- Job: dust cover round a navigation scanner on top of a lift mast, open at the bottom.
- Datum: the scanner's vertical axis, and the lower edge of the mast's top bar.
- Top bar: 20 mm thick, 103 mm high, its middle 28 mm in front of the axis. It runs across the mast and out of the cover at both sides.
- Scanner: head up to 84 mm in diameter, standing out of the top. Its beam leaves above 150 mm, and the cover may not rise past that.
- Inside: a carrier plate 140 × 230 mm at 109 mm height.
- Under the bar: a floor plate 191 × 335 mm, 2 mm thick, screwed on from below. It stands inside the cover's lower edge and closes the bottom.
- Four posts at ±55 × ±55 mm, with faces at 139 mm and M6 threads in them, hold the cover by studs screwed in from above.
- Two thin cables leave beside the bar on the far side.
- The cover must come off upwards with the scanner in place.
- 150 a year.

The cover lifts off over both scanner and bar, so every opening is set by that movement. The hole in the top is 86 mm, 1 mm clear all round the 84 mm head. In each side wall a slot 23 mm wide, open at the bottom, leaves 1.5 mm on each face of the bar and ends 2 mm above it. On the far side the slot has a step of 24 × 64 mm beside it for the cables.

I vacuum form it from ABS with a nominal 4 mm wall. It is 200 × 344 mm in plan and 145 mm tall, ending at 143 mm, under the beam. The sides lean in 3 degrees to leave the tool. The top edge has 30 mm radius, the front corners 40 mm and the rear corners 100 mm, since a draw this deep thins sharp corners most. Their thickness must be measured on the first pieces.

Four 6.6 mm holes let the studs through. The top rests on the posts' faces.

The part in FreeCAD (millimetres):

```python
"""Lidar pod.

The scanner's axis is x = y = 0; x runs to the rear, y to the far side. z = 0 is the pod's lower edge, 2 below the top bar's,
so that the pod also covers the floor plate's edge. TOP_BAR_X, TOP_BAR_Z, LIDAR_X, POD_X and POD_TOP are places on the whole machine.
"""

import math
import FreeCAD as App
import Part
from FreeCAD import Vector

TOP_BAR_X, TOP_BAR_T, TOP_BAR_Z = 157, 20, (2032, 2135)
TRAY_DRAFT = 3
LIDAR_X = 195
POD_X, POD_Y, POD_TOP, POD_T, POD_R, POD_EDGE_R = (94, 294), 172, 2175, 4, 100, 30  # its sides lean in so that it leaves its forming tool
POD_FLOOR_T = 2
GUARD_POST = 55
CLEAR = {3: 3.4, 4: 4.5, 5: 5.5, 6: 6.6, 8: 9, 10: 11, 12: 13.5, 16: 17.5, 20: 22}
SIDES = (-1, 1)


def tan(angle):
    return math.tan(math.radians(angle))


def corners_of(x, y):
    return [(a * x, b * y) for a in SIDES for b in SIDES]


def rounded(corners, z=0):
    """A wire of lines and tangent arcs round the corners (u, v) or (u, v, radius)."""
    points, ends = [Vector(c[0], c[1], z) for c in corners], []
    for k, corner in enumerate(corners):
        here = points[k]
        if len(corner) < 3:
            ends.append((here, None, here))
            continue
        back, on = (points[k - 1] - here).normalize(), (points[(k + 1) % len(points)] - here).normalize()
        radius, half = corner[2], back.getAngle(on) / 2
        reach = radius / math.tan(half)
        middle = here + (back + on).normalize() * (radius / math.sin(half) - radius)
        ends.append((here + back * reach, middle, here + on * reach))
    edges = []
    for (start, middle, end), after in zip(ends, ends[1:] + ends[:1]):
        if middle is not None:
            edges.append(Part.Arc(start, middle, end).toShape())
        if (after[0] - end).Length > 1e-6:
            edges.append(Part.LineSegment(end, after[0]).toShape())
    return Part.Wire(edges)


def mirrored(half):
    """A whole outline from the half with v > 0."""
    return half + [(c[0], -c[1], *c[2:]) for c in reversed(half)]


def tray_body(plan, deep, edge_r, wall=0.0, past=0.0):
    """A drafted tray on z = 0 with a round edge, or the room a wall inside it, which runs past the rim."""
    inward = wall / math.cos(math.radians(TRAY_DRAFT)) - past * tan(TRAY_DRAFT)
    top = deep - wall
    foot = rounded(plan(inward), -past)
    head = rounded(plan(inward + (top + past) * tan(TRAY_DRAFT)), top)
    body = Part.makeLoft([foot, head], True, True)
    return body.makeFillet(edge_r - wall, [e for e in body.Edges if e.CenterOfMass.z > top - 0.01])


def pod_plan(inward):
    x0, x1 = POD_X[0] - LIDAR_X + inward, POD_X[1] - LIDAR_X - inward
    return mirrored([(x0, POD_Y - inward, POD_EDGE_R + 10 - inward), (x1, POD_Y - inward, POD_R - inward)])


POD_LOW = TOP_BAR_Z[0] - POD_FLOOR_T
BAR_IN_POD = TOP_BAR_X + TOP_BAR_T / 2 - LIDAR_X
GUARD_POSTS = corners_of(GUARD_POST, GUARD_POST)
POD_H, POD_EYE, POD_SLOT_R = POD_TOP - POD_LOW, 86, 4
POD_NOTCH = (24, 64)  # for the cables, beside the far slot


def pod_slot(side):
    """The pod drops over the top bar."""
    x0, x1, top = BAR_IN_POD - TOP_BAR_T / 2 - 1.5, BAR_IN_POD + TOP_BAR_T / 2 + 1.5, TOP_BAR_Z[1] - POD_LOW + 2
    front = [(x0, POD_NOTCH[1]), (x0 - POD_NOTCH[0], POD_NOTCH[1], POD_SLOT_R), (x0 - POD_NOTCH[0], -10)] if side > 0 else [(x0, -10)]
    face = Part.Face(rounded([(x1, -10), (x1, top, POD_SLOT_R), (x0, top, POD_SLOT_R), *front]))
    face.Placement = App.Placement(Vector(0, side * POD_Y - 20, 0), App.Rotation(Vector(1, 0, 0), 90))
    return face.extrude(Vector(0, 40, 0))


pod = tray_body(pod_plan, POD_H, POD_EDGE_R)
pod = pod.cut(tray_body(pod_plan, POD_H, POD_EDGE_R, POD_T, 1))
for s in SIDES:
    pod = pod.cut(pod_slot(s))
pod = pod.cut(Part.makeCylinder(POD_EYE / 2, POD_H + 10))
for x, y in GUARD_POSTS:
    pod = pod.cut(Part.makeCylinder(CLEAR[6] / 2, POD_H + 10, Vector(x, y, 0)))

result = pod
Part.show(result)
```
